- A 254 mm propeller for a quadcopter that carries heavy loads; it turns anticlockwise seen from above.
- 6,000 a year.
- Datum: the motor's axis, z 0 at the propeller's seat.
- Seat: a 15 mm face with radial grooves, 0.3 mm deep.
- Shaft: 5 mm, standing 16.5 mm above the seat, with an M5 thread on its upper part. The clamping nut is 7 mm high with an 11.8 mm flange, and the shaft must pass right through it.
- Thrust: 43 N at full throttle, from at most 0.78 N m.
- Speed: up to 18,400 rpm unloaded, on fully charged packs.
- Below the blades, housings on the arm reach up to z -14.5, between 27 and 62 mm from the axis, measured along the arm.
- Outdoors in dry weather, up to 40 °C. It is changed often, so it must be cheap.

Three blades share 43 N, 14.3 N each. At radius 14 mm this bends the root by about 1,100 N mm. The section there is about 15 mm long and 3.1 mm thick, with a modulus near 13 mm³, so the stress is some 85 MPa. Two blades would take it to about 125 MPa, beyond damp glass-filled nylon. Spin adds up to 840 N of pull, or 24 MPa, though it also straightens the blade. No sure margin is left, so the propeller needs tests at full throttle and at overspeed. They must also show whether 0.78 N m is enough for 43 N.

Pitch is 127 mm from radius 45 mm outward. Thickness falls to 1.1 mm at the tip, where mass costs most pull.

The hub is 17 mm across and 8 mm high, so the shaft stands 1.5 mm above the nut. Pockets from below leave a 2.5 mm deck and avoid a thick lump that would sink as it cools. The bore is 5.03 mm, a close fit that centres the propeller. Moulding gives the twisted blades at a low price each.

CAD program (CadQuery, mm):

```python
"""Propeller CCW. z = 0 in the middle of the hub, 4 mm above the seat."""

import math
import cadquery as cq

DRAFT = 1
PROP_R, BLADES, HUB_D, HUB_T, HUB_BORE, TRAILING_T = 127, 3, 17, 8, 5.03, 0.7
BLADE_ROWS = [(4, 6.3, -6, 4, 3.6), (14, 7.2, -6.6, 5.8, 3.3), (27, 8.5, -8.6, 8, 2.8), (42, 9.4, -9.7, 8.8, 2.4), (60, 10, -8.7, 6.3, 2),
              (80, 10, -7.2, 4.3, 1.7), (100, 8.5, -5.5, 2.8, 1.4), (115, 6, -4.2, 1.8, 1.2), (PROP_R, 2.5, -3, 0.9, 1.1)]
CAMBER = 0.04
HUB_POCKET_R, HUB_POCKET_W, HUB_POCKET_ARC, HUB_DECK = 6.5, 1.4, 28, 2.5  # between the blades, outside the nut's flange
ROOT_POCKET_R, ROOT_POCKET_L = 6, 1  # the pocket behind each root lies along the blade's pull


def blade_line(row, s):
    """The blade's camber line, from the leading edge (s = 0) to the trailing edge (s = 1)."""
    radius, lead, trail, rise, _ = row
    return cq.Vector(radius, lead + (trail - lead) * s, rise * (0.5 - s) + CAMBER * (lead - trail) * 4 * s * (1 - s) * min(1, radius / 27))


def blade_section(row):
    stations = (1, 0.8, 0.55, 0.3, 0.12, 0.03)
    half = lambda s: cq.Vector(0, 0, 1.3 * (row[4] - 0.3 * TRAILING_T) * math.sqrt(s) * (1 - s) + TRAILING_T / 2 * s)
    points = [blade_line(row, s) + half(s) for s in stations] + [blade_line(row, 0)] + [blade_line(row, s) - half(s) for s in stations[::-1]]
    trailing_edge = cq.Edge.makeThreePointArc(points[-1], blade_line(row, 1) - cq.Vector(0, 0.35 * TRAILING_T, 0), points[0])
    return cq.Wire.assembleEdges([cq.Edge.makeSpline(points, parameters=list(range(len(points)))), trailing_edge])


def propeller(bored):
    blade = cq.Workplane(obj=cq.Solid.makeLoft([blade_section(row) for row in BLADE_ROWS]))
    prop = cq.Workplane("XY").cylinder(HUB_T, HUB_D / 2)
    for i in range(BLADES):
        prop = prop.union(blade.rotate((0, 0, 0), (0, 0, 1), i * 360 / BLADES))
    pockets = (
        cq.Workplane("XY", origin=(0, 0, -HUB_T / 2))
        .polarArray(HUB_POCKET_R, 180 / BLADES, 360, BLADES)
        .slot2D(math.radians(HUB_POCKET_ARC) * HUB_POCKET_R + HUB_POCKET_W, HUB_POCKET_W, 90)
        .polarArray(ROOT_POCKET_R, 0, 360, BLADES)
        .slot2D(ROOT_POCKET_L + HUB_POCKET_W, HUB_POCKET_W)
        .extrude(HUB_T - HUB_DECK, taper=DRAFT)
    )
    prop = prop.cut(pockets)
    if bored:
        prop = prop.cut(cq.Workplane("XY").circle(HUB_BORE / 2).extrude(HUB_T, both=True))
    return prop


bored = True

result = propeller(bored)
```
